At the rear end of a sprung ejector rod, this small part seats a spring, shows an optical sensor whether a pipette tip is on, and ends the rod's forward travel. Distances run rearward from a fixed wall with a 2.9 mm hole: the rod's shoulder is at 3 mm, with an M2 stud 3.6 mm long behind it, and the spring, 3.9 mm outside and 3.3 mm inside, fills 0 to 8.5 mm in a 4.6 mm pocket. A reflective sensor centred at 14 mm has its face 3 mm from the rod's axis; it should see the part only when a tip has pushed the rod 3 mm rearward. Forward travel must end after 3 mm; output is 800 a year.

The sensor needs a bright target that arrives with the tip. I turn the part from stainless 303 and leave the head bright. The head is 4 mm across, so it passes 1 mm from the sensor's face. At rest it lies from 8.5 to 12 mm, short of the sensor's centre. A seated tip moves it to 11.5 to 15 mm, across the centre at 14.

The head's front face seats the spring. A 3.1 mm nose runs on inside the spring, 0.1 mm clear a side, and ends at the rod's shoulder. From there it has 3 mm to go before it meets the wall. It is larger than the 2.9 mm hole, so it stops there.

The whole part is 9 mm long. Its M2 thread is 4.8 mm deep, so the 3.6 mm stud can't bottom before the shoulder closes.

The model, in FreeCAD:

```python
"""Spring guide. Seats the rear ejector spring; its nose ends the rod's forward travel.

z runs forward from the head's rear face, which at rest is 12 mm behind the wall.
The sizes named _y run forward too, from a point 52 mm behind the wall.
"""

import FreeCAD as App
import Part
from FreeCAD import Vector

sleeve_on = 3
ejector_web_y = (52, 54)
ejector_spring = (0.3, 3.9, 8, 14, 8.5)  # wire, outside diameter, active coils, free length, fitted length
ejector_rod_y = ejector_web_y[0] - sleeve_on  # the shoulder for the spring guide
guide_y, guide_head_d, guide_d, guide_tap = 40, 4, 3.1, ((2, 4.8), (1.6, 5.8))
guide_head, guide_length = ejector_web_y[0] - ejector_spring[4] - guide_y, ejector_rod_y - guide_y
DOWN = Vector(0, 0, -1)


r, head_r = guide_d / 2, guide_head_d / 2
guide = Part.makeCylinder(head_r, guide_head)
guide = guide.fuse(Part.makeCylinder(r, guide_length - guide_head, Vector(0, 0, guide_head))).removeSplitter()
for d, depth in guide_tap:
    guide = guide.cut(Part.makeCylinder(d / 2, depth, Vector(0, 0, guide_length), DOWN))

result = guide
Part.show(result)
```
